A fog chamber made of polypropylene pipe, 200 mm outside and 190.2 mm inside, needs a removable top that seals on a sponge ring against 5 mbar. Positions are from its axis. A polypropylene riser with a 74.6 mm end leaves at the middle and must become one with the top. A blower with a 24 mm outlet and two M4 screws 44 mm apart sits 68 mm in front. A 10 mm hose enters at (−35, 66), a 20 mm float switch at (48, −58), both in grommets with 3 mm walls, and an M20 cable gland at (52, 56). Four M5 tie rods stand at ±77 mm. A splash plate hangs below on two M4 screws 122 mm apart. For service the top lifts out through a 256 mm round hole. It lives in disinfectant fog; 200 a year.

The riser is to be welded in, and polypropylene welds only to itself, so the lid is polypropylene too; it also stands the disinfectant. I mill it from sheet, upside down in one set-up, because nearly all its shape is on the wet side.

It is 236 mm across, which takes in the tie rods and leaves 10 mm all round in the service hole. The rim is 10 mm thick and presses on the sponge. A 189 mm spigot goes 5 mm deeper, with a 1 mm lead-in and 0.6 mm of play in the pipe, so the lid centres itself before the nuts go on.

Hose and float switch have holes 6 mm larger than themselves for their grommets. The gland's thread is cut straight into the lid. The splash plate's M4 holes are blind: drilled 13 mm deep at the tip, they leave almost 2 mm of the 15, so fog can't leak along the screws.

CAD program (build123d, mm):

```python
"""Chamber lid."""

from build123d import *

CLEAR = {3: 3.4, 4: 4.5, 5: 5.5, 6: 6.6}
PITCH = {3: 0.5, 4: 0.7, 5: 0.8, 6: 1.0}
PIPE_PLAY = 0.3
RISER_END = 74.6
CHAMBER_D = 200
CHAMBER_WALL = 4.9
DISC_D = 236
DISC_T = 15
DISC_RIM = 10
DISC_SPIGOT, DISC_LEAD_IN, DISC_TAP = CHAMBER_D - 2 * CHAMBER_WALL - 1.2, 1, 10
CHAMBER_TIES = [(i * 77, k * 77) for i in (-1, 1) for k in (-1, 1)]  # these and the ports below: from the chamber's axis
FEED = (-35, 66)
PROBE = (48, -58)
GLAND = (52, 56)
AIR = (0, -68)
AIR_D = 26
BLOWER_HOLES = 44
GLAND_D = 20
OVERFLOW_D = 20
BAFFLE_HOLES = 122
HOSE = (6, 10)
GROMMET_WALL = 3
UP = (Align.CENTER, Align.CENTER, Align.MIN)
FLIP = Rot(180, 0, 0)


def half_section(*points):
    """Half section of a round piece, as (radius, z)."""
    with BuildSketch(Plane.XZ) as section:
        with BuildLine():
            Polyline(*points, close=True)
        make_face()
    return section.sketch


def tapped(d, depth):
    """A blind tapped hole that goes down from z = 0, drilled three pitches deeper."""
    core, floor = (d - PITCH[d]) / 2, depth + 3 * PITCH[d]
    with BuildPart() as hole:
        revolve(half_section((0, 0), (d / 2, 0), (d / 2, -depth), (core, -depth), (core, -floor), (0, -floor - 0.6 * core)), Axis.Z)
    return hole.part


def chamber_disc():
    with BuildPart() as disc:
        Cylinder(DISC_D / 2, DISC_RIM, align=UP)
        Cylinder(DISC_SPIGOT / 2, DISC_T, align=UP)
        chamfer(disc.edges().group_by(Axis.Z)[-1], DISC_LEAD_IN)
        with Locations(*CHAMBER_TIES):
            Hole(CLEAR[5] / 2)
    return disc.part


LID_PORTS = [((0, 0), RISER_END + PIPE_PLAY), (AIR, AIR_D), (FEED, HOSE[1] + 2 * GROMMET_WALL), (PROBE, OVERFLOW_D + 2 * GROMMET_WALL)]

with BuildPart() as lid:
    add(chamber_disc(), rotation=(180, 0, 0))
    for spot, d in (*LID_PORTS, (GLAND, GLAND_D)):
        with Locations(spot):
            Hole(d / 2)
    with Locations(AIR):
        with GridLocations(BLOWER_HOLES, 0, 2, 1):
            Hole(CLEAR[4] / 2)
    with Locations(*[Pos(k * BAFFLE_HOLES / 2, 0, -DISC_T) * FLIP for k in (-1, 1)]):
        add(tapped(4, DISC_TAP), mode=Mode.SUBTRACT)

result = lid.part
```
